Closing piece for the foot of a slim hydraulic lift cylinder, two per truck, 400 a year. It passes the cylinder's thrust to a seat and lets the oil in.

What it meets:
- a steel barrel, 50 outside and 40 inside, joined to it for good and oil-tight;
- below, a spherical seat of 24 diameter on the axis, held by a shoulder screw with 16 mm of M10 thread;
- from one side, square to the axis, a hose-burst valve M14 x 1.5 with 12 mm of thread, which seals with a captive ring on a flat face.

Pressure surges reach 185 bar. If the ram runs against its upper stop, the barrel pulls on this piece with the full pressure. During assembly the cylinder is let down through a bay 56 mm wide.

The joint decides most of it. At 185 bar on a 40 mm bore the barrel can pull with 23.2 kN. A full-depth weld round a 5 mm wall has about 707 mm², so it sees 33 MPa. I therefore turn the piece from S355 bright bar, which welds well, at the barrel's own 50 mm diameter; it also passes the bay.

The upper edge has a 4.2 mm bevel as the weld's groove. A spigot of 39.6, 5 long, centres the barrel and backs the root.

The body is 52 high, so that the two threads fit one above the other. The M10 hole ends 21 up from the bottom. The M14 port is centred at 34, which leaves 6 of steel between them. An 8 mm hole from the top meets the port and feeds the barrel.

The valve's ring needs a flat, so a face of 23 diameter is sunk 3 deep into the round side. Both threads are tapped in a jig.

The model, in build123d:

```python
"""Cylinder base. Its bevel is the groove for a full weld to the barrel, which the spigot backs."""

from collections import namedtuple
from build123d import *

PITCH = {3: 0.5, 4: 0.7, 5: 0.8, 6: 1.0, 8: 1.25, 10: 1.5, 12: 1.75, 16: 2.0}
CLEAR = {3: 3.4, 4: 4.5, 5: 5.5, 6: 6.6, 8: 9.0, 10: 11.0, 12: 13.5, 16: 17.5}
BARREL_D = 50
SHOULDER_TAP = 18
BASE_H, BASE_SPIGOT, BASE_SPIGOT_H, WELD_BEVEL, PORT_H, PORT_THREAD = 52, 39.6, 5, 4.2, 34, 14
PORT_FACE = (23, 3)
Bore = namedtuple("Bore", "at along d depth kind pitch")  # kind: drill, ream, sink, tap (all through), pit (plain), pilot (reamed) or blind (tapped)


def level(z=0):
    return Plane.XY.offset(z)


def along(y=0):
    """Sketches in (x, z); extrudes toward -y."""
    return Plane.XZ.offset(-y)


def outline(plane, corners):
    """A sketch through corners (u, v) or (u, v, radius)."""
    if sum(a[0] * b[1] - a[1] * b[0] for a, b in zip(corners, corners[1:] + corners[:1])) < 0:
        corners = corners[::-1]
    with BuildSketch(plane) as sketch:
        Polygon(*[p[:2] for p in corners], align=None)
        for radius in sorted({p[2] for p in corners if len(p) > 2 and p[2] > 0}):
            spots = [Vector(p[:2]) for p in corners if len(p) > 2 and p[2] == radius]
            fillet([v for v in sketch.vertices() if any((Vector(v.X, v.Y) - s).length < 1e-6 for s in spots)], radius)
    return sketch.sketch


def circles(plane, points, d):
    with BuildSketch(plane) as sketch:
        with Locations(*points):
            Circle(d / 2)
    return sketch.sketch


def turned(profile):
    """The half section (diameter, z) of a round piece."""
    return outline(Plane.XZ, [(p[0] / 2, *p[1:]) for p in profile])


def bores(plane, points, d, depth, kind="drill", pitch=None):
    """Machined holes that enter at a plane, against its normal."""
    pitch = pitch or (PITCH[d] if kind in ("tap", "blind") else None)
    return [Bore(tuple(plane.from_local_coords((*p, 0))), tuple(-plane.z_dir), d, depth, kind, pitch) for p in points]


def sink_d(d):
    return round(2.24 * d, 2)  # ISO 10642


def drilled(holes):
    tools = []
    for hole in holes:
        at = Plane(hole.at, z_dir=hole.along)
        if hole.kind == "sink":
            cone = (sink_d(hole.d) - CLEAR[hole.d]) / 2
            tools += [Solid.make_cylinder(CLEAR[hole.d] / 2, hole.depth, at), Solid.make_cone(sink_d(hole.d) / 2, CLEAR[hole.d] / 2, cone, at)]
        else:
            tools.append(Solid.make_cylinder(hole.d / 2, hole.depth, at))
        if hole.kind == "pilot":  # it ends in the drill's point
            tools.append(Solid.make_cone(hole.d / 2 - 0.25, 0, 0.3 * (hole.d - 0.5), at.offset(hole.depth)))
        if hole.kind == "blind":
            tools.append(Solid.make_cylinder((hole.d - hole.pitch) / 2, hole.depth + 2 * hole.pitch, at))
    add(tools, mode=Mode.SUBTRACT)


PORT_R = BARREL_D / 2 - PORT_FACE[1]
CYLINDER_BASE = [(0, 0), (BARREL_D - 2, 0), (BARREL_D, 1), (BARREL_D, BASE_H - WELD_BEVEL), (BARREL_D - 2 * WELD_BEVEL, BASE_H), (BASE_SPIGOT, BASE_H),
                 (BASE_SPIGOT, BASE_H + BASE_SPIGOT_H - 1), (BASE_SPIGOT - 2, BASE_H + BASE_SPIGOT_H), (0, BASE_H + BASE_SPIGOT_H)]
CYLINDER_BASE_HOLES = (bores(Plane((0, 0, 0), z_dir=(0, 0, -1)), [(0, 0)], 10, SHOULDER_TAP, "blind")
                       + bores(level(BASE_H + BASE_SPIGOT_H), [(0, 0)], 8, BASE_H + BASE_SPIGOT_H - PORT_H, "pit")
                       + bores(along(-PORT_R), [(0, PORT_H)], PORT_THREAD, PORT_R - 1, "blind", 1.5))

with BuildPart() as base:
    revolve(turned(CYLINDER_BASE), Axis.Z)
    extrude(circles(along(-PORT_R), [(0, PORT_H)], PORT_FACE[0]), PORT_FACE[1], mode=Mode.SUBTRACT)
    drilled(CYLINDER_BASE_HOLES)

result = base.part
```
